To reset the gap of a film bending tester, the operator slackens four screws and slides the whole motor stage along the base on this plate. From the plate's middle, the stage's foot is 200 x 80 mm, with M5 threads at x ±75, y ±28, and holes for 4 mm pins at x ±50, y -28; below, the base has a guide rib 99.9 wide and 2 high on the centreline, and M5 threads that lie at x -65 and +35, y ±70 in the zero setting, from which the plate must move 54 mm towards -x and 24 towards +x. The base is 180 wide, the stage's side housing reaches out to y 62.2 with its screw heads, and once locked the plate must hold 850 N along x from a stalled motor; twenty a year go to indoor benches.

Both screws of a side share one slot. They are 100 mm apart and the plate moves 78, so the slot's end centres are 178 apart, and its ends stop the plate at both limits. That sets the length at 214, with 12.7 mm left beyond the recess. The width follows the base.

Each slot is 5.5 wide, with a recess 10.5 wide and 5 deep for 10 mm washers. It leaves 7 mm of metal under them. Four M5 screws at about 3 kN each and a friction of 0.15 hold 1.8 kN, twice the stall force.

The underside has a guideway 100 wide and 2.5 deep, so the plate runs straight on the rib and doesn't ride on its top. The stage's screws come from below, sunk into the guideway's floor, and its pins are pressed in. I mill it from 15 mm 6061-T6 plate, facing both sides down to 12 so that the stage's seat is parallel to the underside within 0.02, and mask the guideway and the pin holes when anodising.

The model, in CadQuery:

```python
"""Slotted plate."""

import cadquery as cq


def corners(a, b):
    """The four places at plus and minus a and b."""
    return [(-a, -b), (a, -b), (a, b), (-a, b)]


CLEARANCE = {3: 3.4, 4: 4.5, 5: 5.5}
COUNTERBORE = {3: 6, 4: 8, 5: 9.5}
SUNK = {3: 3.5, 4: 4.5, 5: 5.5}
DOWEL_PRESS = 3.98  # reamed: 0.01 to 0.03 tight on an m6 pin
EDGE = 0.5  # chamfer of the outer edges
LEAD_IN = 0.3
BASE_W = 180
SLOT_Y = 70
SLOTTED_L, SLOTTED_T, SLOTTED_CORNER = 214, 12, 6
WAY_W, WAY_DEEP = 100, 2.5
SLOT_SPAN = 178  # between the centres of a slot's ends
SLOT_RECESS, SLOT_RECESS_W = 5, 10.5
STAGE_SCREWS = corners(75, 28)
STAGE_DOWELS = [(x, -28) for x in (-50, 50)]

slots = [(0, -SLOT_Y), (0, SLOT_Y)]
top = cq.Workplane("XY", origin=(0, 0, SLOTTED_T))
way_floor = cq.Workplane(cq.Plane((0, 0, WAY_DEEP), (1, 0, 0), (0, 0, -1)))
inner_x = SLOTTED_L / 2 - SLOTTED_CORNER
inner_y = BASE_W / 2 - SLOTTED_CORNER

plate = (
    cq.Workplane("XY")
    .box(SLOTTED_L, BASE_W, SLOTTED_T, centered=(True, True, False))
    .edges("|Z")
    .chamfer(SLOTTED_CORNER)
    .faces("<Z or >Z")
    .edges()
    .chamfer(EDGE)
)

plate = (
    plate.copyWorkplane(top)
    .pushPoints(slots)
    .slot2D(SLOT_SPAN + SLOT_RECESS_W, SLOT_RECESS_W)
    .cutBlind(-SLOT_RECESS)
    .faces(">Z")
    .edges(
        cq.selectors.BoxSelector(
            (-inner_x, -inner_y, SLOTTED_T - 0.1),
            (inner_x, inner_y, SLOTTED_T + 0.1),
        )
    )
    .chamfer(EDGE)
)

plate = (
    plate.copyWorkplane(top)
    .pushPoints(slots)
    .slot2D(SLOT_SPAN + CLEARANCE[5], CLEARANCE[5])
    .cutBlind(-SLOTTED_T)
    .cut(
        cq.Workplane("XY").box(
            2 * SLOTTED_L, WAY_W, WAY_DEEP, centered=(True, True, False)
        )
    )
)

plate = (
    plate.copyWorkplane(way_floor)
    .pushPoints(STAGE_SCREWS)
    .cboreHole(CLEARANCE[5], COUNTERBORE[5], SUNK[5])
)

# Fitted bores with their lead-in
plate = (
    plate.copyWorkplane(top)
    .pushPoints(STAGE_DOWELS)
    .cskHole(DOWEL_PRESS, DOWEL_PRESS + 2 * LEAD_IN, 90)
)

result = plate
```
